A robotic elbow turns on a hollow shaft, and a fixed 8 mm rod runs through it to carry an angle sensor's pulley; this part closes the shaft's end and holds the bush that steadies the rod against the sensor belt's light pull. Measured inward from the shaft's end face, the bore is 34 mm wide down to a shoulder at 6 mm, beyond which it narrows to 28 mm, and nothing may stand out past the end face. The bush is 10 mm outside and 5.5 mm long, the cap turns with the shaft through 140 degrees, and two are needed a year.

The load is small; what counts is that the rod runs true to the shaft. I turn the cap from 6061 and finish rim and bore in one chucking.

A disc 3 mm thick rests on the shoulder. Its rim is 33.94 mm, which leaves a thin, even film for the glue that holds it. The bush is longer than the disc, so a boss of 18 mm diameter adds 2.5 mm and supports the bush over its full 5.5 mm. The boss ends 0.5 mm inside the shaft's end face, clear of whatever stands before it.

The bore is 10 mm for a pressed bush, with 4 mm of wall round it in the boss.

The model, in build123d:

```python
"""Shaft cap, turned about Y. The shaft's end face lies at y = -40 (NEAR_BEARING_Y), and +Y points into the shaft."""

from math import dist
from build123d import *

NEAR_BEARING_Y = -40


def broken(corners):
    """The points of an outline. A corner with a third number is chamfered by that much."""
    points = []
    for before, corner, after in zip(corners[-1:] + corners, corners, corners[1:] + corners[:1]):
        if len(corner) == 2:
            points.append(corner)
        else:
            for other in (before, after):
                part = corner[2] / dist(corner[:2], other[:2])
                points.append(tuple(a + (b - a) * part for a, b in zip(corner[:2], other[:2])))
    return points


def outline(corners, plane=Plane.XY):
    """A face with straight sides. On Plane.XY, corners (radius, y) give the half section of a piece turned about Y."""
    return plane * Face(Wire.make_polygon(broken(list(corners))))


CAP_D, CAP_Y = 34, (NEAR_BEARING_Y + 3, NEAR_BEARING_Y + 6)
CAP_BORE = 10
CAP_TIP = NEAR_BEARING_Y + 0.5
SHAFT_CAP = [(CAP_BORE / 2, CAP_TIP), (9, CAP_TIP, 0.5), (9, CAP_Y[0]), (CAP_D / 2 - 0.03, CAP_Y[0], 0.3), (CAP_D / 2 - 0.03, CAP_Y[1], 0.5), (CAP_BORE / 2, CAP_Y[1])]

with BuildPart() as cap:
    revolve(outline(SHAFT_CAP), Axis.Y)

result = cap.part
```
